A free-running roller in a robot's wheel needs a spindle. The owner must be able to change a worn roller at a table, with simple hand tools.

The roller sits between two aluminium ears, each 2 mm thick, with inner faces 67.6 mm apart and reamed 6 mm holes in line. It brings its own plastic sleeves, one at each end, with 6 mm bores about 11.5 mm long. Measured from the middle between the ears, there is room for 45 mm each way.

The floor may put 80 N on the roller, in the worst case all on one sleeve. Driving forces along the spindle go from the roller straight into an ear. The roller turns slowly and often stands still; halls are dry, but floors get mopped. The ears must not be squeezed together, or the roller would bind. Seventy-two a year.

A bolt would be the obvious spindle, but tightening it would pull the ears onto the roller. A plain pin with a clip outside each ear clamps nothing, and pulling one clip frees the roller.

The pin is 5.9 mm across, so it slides through the 6 mm holes and sleeves. With 80 N on one sleeve, about 7 mm from the ear, it bends with at most 80 × 7 / 20.2 = 28 N/mm². Stainless 303 turns easily and stands wet floors. The pin is ground afterwards, since the plastic runs on it.

Two grooves, 4 mm at the bottom and 0.75 mm wide, take standard DIN 6799 clips. They begin 36.1 mm from the middle, 0.3 mm outside the ears, so the clips stay loose. Beyond each groove 1.5 mm of pin backs the clip, which makes the pin 76.7 mm long. The last 0.5 mm at each end is a chamfer that helps it find the second ear.

The part in CadQuery (millimetres):

```python
"""Pin. Pushed through both ears and the roller. A clip outside each ear keeps it there, and nothing is clamped."""

import cadquery as cq

ROLLER_L = 64
SLEEVE_BORE = 6
SLEEVE_FLANGE = 1.5
ROLLER_PLAY, EAR_PLAY = 0.6, 0.3  # of the roller between the ears, and of each clip outside its ear
BRACKET_IN = ROLLER_L + 2 * SLEEVE_FLANGE + ROLLER_PLAY
BRACKET_T = 2
PIN_D, PIN_END = SLEEVE_BORE - 0.1, 1.5
GROOVE_D = 4
GROOVE_W = 0.75
GROOVE_AT = BRACKET_IN / 2 + BRACKET_T + EAR_PLAY
PIN_L = 2 * (GROOVE_AT + GROOVE_W + PIN_END)
LEAD_IN = 0.5

pin = cq.Workplane("XY").cylinder(PIN_L, PIN_D / 2).edges("%CIRCLE").chamfer(LEAD_IN)
grooves = (
    cq.Workplane("XZ")
    .pushPoints([((GROOVE_D + PIN_D) / 2, s * (GROOVE_AT + GROOVE_W / 2)) for s in (1, -1)])
    .rect(PIN_D, GROOVE_W)
    .revolve(360, (0, 0), (0, 1))
)

result = pin.cut(grooves)
```
